A spring balancer holds up a robot's arm. Four nested compression springs push on this part, which pulls a hollow rod in through the barrel's head.

Datum: the plane on which the outer spring's seat ring rests, on the barrel's axis. Positive is toward the head.
- Seat ring: 298 mm outside, 238.8 mm bore, 6.35 mm thick. It carries the outer spring, 241 mm inside.
- Middle spring: 235 / 191 mm, starts at +11.35 mm.
- Inner spring: 185 / 151 mm, and inside it a guide tube of 146.05 / 139.7 mm. Both start at +16.35 mm.
- Core spring: 135 / 111 mm, starts at +26.35 mm.
- Rod: chromed S355 tube, 49.95 mm outside, its end at +16 mm, joined for good.
- A fixed 25 mm tube on the axis guides this part through a bush of 25 x 28 x 25 mm.
- Barrel: 306 mm bore, its floor at least 13 mm behind the datum.

The springs push with 28 to 46 kN, 21 kN of it from the outer one. At assembly two screws push on the back at 70 mm radius with 28 kN in all. Volume: 300 a year.

Everything here is round and concentric, so the part is turned in one piece. S355 is strong enough and welds readily to the rod, once the chrome is ground off the rod's last 40 mm.

The front is a stair. Its steps seat the three inner springs and centre what stands round them. The steps are 238, 188 and 108 mm across, 3 mm under their springs' bores. The 139.4 mm step holds the guide tube with 0.3 mm of play.

The rim is 272 mm across and 10 mm thick, and backs the seat ring under the outer spring's wire. That spring acts about 15.5 mm outside the first step: 21,000 × 15.5 / (2π × 119) = 435 N mm per mm, or 26 MPa in the rim. The rim stays clear of the barrel, since the bush does the guiding.

The rod stands in a socket 50.25 mm across and 22 mm deep, with its mouth open to a weld. A fillet with an 8 mm throat would carry at most 46,000 / (π × 50 × 8) = 37 MPa. A 28 mm bore behind the socket takes the bush.

The part in build123d (millimetres):

```python
"""Piston. z = 0 is its back face, and z points toward the head; the brief's datum lies at z = 10."""

import math
from collections import namedtuple
from build123d import *

DRILL_POINT = 140
LEAD_IN, LEAD_ANGLE = 0.8, 30  # the chamfer of a bore's mouth, a side
PLATE_THICK = 6.35
PX, NX, PY, NY, PZ, NZ = (Vector(v) for v in ((1, 0, 0), (-1, 0, 0), (0, 1, 0), (0, -1, 0), (0, 0, 1), (0, 0, -1)))
CUT = Mode.SUBTRACT
Seat = namedtuple("Seat", "name at up d high cored boss", defaults=(0, 0))  # a round floor at 'at', open toward 'up'; cored: hollow before; boss: left standing
Flat = namedtuple("Flat", "name at up long wide high corner turn", defaults=(0, 0))  # a faced pad, or with round corners a pocket
Lead = namedtuple("Lead", "name at up d deep boss", defaults=(False,))  # the chamfer at the mouth of a bore so deep, or at the tip of a spigot
Scallops = namedtuple("Scallops", "name at up places d deep")  # cut from the side, so that their roofs lie level with 'at'
Holes = namedtuple("Holes", "name at up d deep tap thread point lead", defaults=(0, 0, DRILL_POINT, 0.5))  # lead: metal above the point named


def across(at, up):
    """The plane at 'at' that looks toward 'up'; its x is the piece's x, or y if it looks along x."""
    return Plane(at, x_dir=PY if abs(up.X) > 0.9 else PX, z_dir=up)


def spots(at, up, places):
    return [across(at, up).from_local_coords(p) for p in places]


def corners(x, y):
    return [(x, y), (-x, y), (-x, -y), (x, -y)]


def outline(plane, points, round_by=0):
    area = sum(a[0] * b[1] - a[1] * b[0] for a, b in zip(points, [*points[1:], points[0]]))
    with BuildSketch(plane) as shape:
        Polygon(*(points if area > 0 else points[::-1]), align=None)
        if round_by:
            fillet(vertices(), round_by)
    return shape.sketch


def turned(points, mode=Mode.ADD, at=Plane.XY):
    """Revolves an outline of (radius, height) about the plane's z."""
    revolve(outline(Plane(at.origin, x_dir=at.x_dir, z_dir=-at.y_dir), points), Axis(at.origin, at.z_dir), mode=mode)


def hole_shape(holes, lead):
    r, deep = holes.d / 2, holes.deep
    mouth = [(holes.tap[0] / 2, lead), (holes.tap[0] / 2, -holes.thread), (r, -holes.thread)] if holes.tap else [(r, lead)]
    with BuildPart() as hole:
        turned([(0, lead), *mouth, (r, -deep), (0, -deep - r * math.tan(math.radians(90 - holes.point / 2)))])
    return hole.part


def plan_of(flat):
    return Plane(across(flat.at, flat.up).location * Rot(0, 0, flat.turn))


def lead_shape(lead):
    r, way, rise = lead.d / 2, -1 if lead.boss else 1, 1 / math.tan(math.radians(LEAD_ANGLE))
    low, high = -(LEAD_IN + 0.3) * rise, 0.3 * rise
    return lathed([(r - way * 0.3, low), (r + way * (LEAD_IN + 0.3), high), (r - way * 0.3, high)])


def cutters(features):
    shapes = []
    for f in features:
        if isinstance(f, Seat):
            shapes.append(across(f.at, f.up) * lathed(ring(f.boss, f.d, 0, f.high)))
        elif isinstance(f, Flat):
            plan = outline(plan_of(f), corners(f.long / 2, f.wide / 2), f.corner)
            shapes.append(Solid.extrude(plan.face(), f.up * f.high))
        elif isinstance(f, Lead):
            shapes.append(across(f.at, f.up) * lead_shape(f))
        elif isinstance(f, Scallops):
            shapes += [Solid.make_cylinder(f.d / 2, f.deep, across(p, -f.up)) for p in spots(f.at, f.up, f.places)]
        else:
            hole = hole_shape(f, f.lead)
            shapes += [across(p, f.up) * hole for p in f.at]
    return shapes


def machined(blank, features):
    with BuildPart() as piece:
        add(blank)
        for kind in ((Seat, Flat, Scallops), Lead, Holes):
            if shapes := cutters([f for f in features if isinstance(f, kind)]):
                add(shapes, mode=CUT)
    return piece.part


def eased(points, by=0.5):
    """An outline of (radius, height) with its square outside corners chamfered."""
    sense = math.copysign(1, sum(a[0] * b[1] - a[1] * b[0] for a, b in zip(points, [*points[1:], points[0]])))
    out = []
    for before, at, after in zip([points[-1], *points], points, [*points[1:], points[0]]):
        u, v = Vector(at) - Vector(before), Vector(after) - Vector(at)
        if at[0] > 0 and sense * u.normalized().cross(v.normalized()).Z > 0.99 and min(u.length, v.length) > 2.2 * by:
            out += [tuple(p)[:2] for p in (Vector(at) - u.normalized() * by, Vector(at) + v.normalized() * by)]
        else:
            out.append(at)
    return out


def lathed(profile, features=()):
    with BuildPart() as piece:
        turned(profile)
    return machined(piece.part, features) if features else piece.part


def ring(bore, outside, start, end):
    return [(bore / 2, start), (outside / 2, start), (outside / 2, end), (bore / 2, end)]


PISTON_BUSH = (25, 28, 25)
GUIDE_RING = (50, 55, 40)
ROD_D = GUIDE_RING[0] - 0.05
SPRING_FROM, SPRING_TO, PISTON_RIM, HEAD_STEP = -300, 343, 10, 4
PISTON_BACK = SPRING_FROM - PLATE_THICK - PISTON_RIM
ROD_FROM = PISTON_BACK + PISTON_BUSH[2] + 1
Spring = namedtuple("Spring", "outside wire coils free start end")
SPRINGS = {name: Spring(*sizes, SPRING_FROM + step, SPRING_TO - k * HEAD_STEP)
           for k, (name, step, *sizes) in enumerate((("Outer", 0, 297, 28, 10, 1060), ("Middle", 5, 235, 22, 12.5, 1070), ("Inner", 10, 185, 17, 15.5, 1060), ("Core", 20, 135, 12, 20.5, 1055)))}
SPRING_PILOTS = [s.outside - 2 * s.wire - 3 for s in SPRINGS.values()]
SPRING_GUIDE = (146.05, 3.175, 300)  # a greased tube between the two slender springs, which keeps them from buckling: outside, wall and length
PISTON_R, PISTON_LEVELS = 136, [PISTON_RIM, *(s.start - PISTON_BACK for s in list(SPRINGS.values())[1:]), 48]
PISTON_PILOTS = [*SPRING_PILOTS[:2], SPRING_GUIDE[0] - 2 * SPRING_GUIDE[1] - 0.3, SPRING_PILOTS[3]]  # the guide stands on the third
PISTON = eased([(PISTON_BUSH[1] / 2, 0), (PISTON_R, 0), (PISTON_R, PISTON_RIM), *((d / 2, z) for k, d in enumerate(PISTON_PILOTS) for z in PISTON_LEVELS[k:k + 2]),
                (ROD_D / 2 + 0.15, PISTON_LEVELS[-1]), (ROD_D / 2 + 0.15, ROD_FROM - PISTON_BACK), (PISTON_BUSH[1] / 2, ROD_FROM - PISTON_BACK)], 1)
profile = PISTON
features = ()

with BuildPart() as piece:
    turned(profile)

result = machined(piece.part, features) if features else piece.part
```
